A stainless carrier, open along one side, holds a 390 mm vessel that slides in endwise with 3 mm of play all round. At the front, three stainless spars of 60 x 30 mm end in one plane. They stand 90° apart on a 230 mm radius, with their wide sides tangential. This part ties them together and takes the vessel's 430 mm flange, which a half-round clamp holds through eighteen M8 holes on 410 mm, spaced 10° apart on the closed side. The carrier tips 45° and stops sharply, so the 500 kg vessel pulls along its axis with up to 5 kN. Coolant reaches it. Ten are wanted each year.

The carrier must stay open on one side, so the tie is a half ring. It is 304, like the spars it is welded to, laser-cut from 12 mm plate and tapped.

The bore is 396 mm, which gives the vessel its 3 mm all round and leaves a 17 mm wide face for the flange to bear on. The outside is 504 mm, so 5 to 7 mm stands beyond the spars for a weld. The half ring continues 36 mm past the axis, because the two outer spars reach 30 mm past it and need a weld there too.

Eighteen M8 threads take the clamp's screws. Nose down, the vessel pulls on them with 5,000 / 18 = 280 N each on average. The pull runs along the axis, though, and the screws' centre lies 131 mm to one side of it, so the two end screws take the most: about 1,300 N each if nothing else steadies the vessel. That is 36 MPa in an M8 screw, so the 10 mm of thread they engage is still ample. Their circle is fixed by the flange and leaves a wall of only 3 mm to the bore.

The model, in CadQuery:

```python
"""End rib."""

import math
import cadquery as cq


def polar(radius, angle):
    return (radius * math.cos(math.radians(angle)), radius * math.sin(math.radians(angle)))


def ring(diameter, count, start=0):
    return [polar(diameter / 2, start + 360 * k / count) for k in range(count)]


VESSEL_D = 390
VESSEL_BOLTS = ring(410, 36, 5)
CLAMP_SCREWS = [(x, z) for x, z in VESSEL_BOLTS if x > 0]
CARRIER_D = 494
LOADING_PLAY = 3  # all round the vessel
SPAR_W = 60
RUNNER_T = 12
LINER = (460, VESSEL_D + 2 * LOADING_PLAY, 10)


def flat_ring(outside, bore, thickness, screws, hole):
    return (
        cq.Workplane("XY")
        .circle(outside / 2)
        .circle(bore / 2)
        .pushPoints(screws)
        .circle(hole / 2)
        .extrude(thickness)
    )


half = flat_ring(CARRIER_D + 10, LINER[1], RUNNER_T, CLAMP_SCREWS, 8).cut(
    cq.Workplane("XY")
    .box(CARRIER_D, 2 * CARRIER_D, RUNNER_T, centered=(True, True, False))
    .translate((-(CARRIER_D + SPAR_W) / 2 - 6, 0, 0))
)

result = half
```
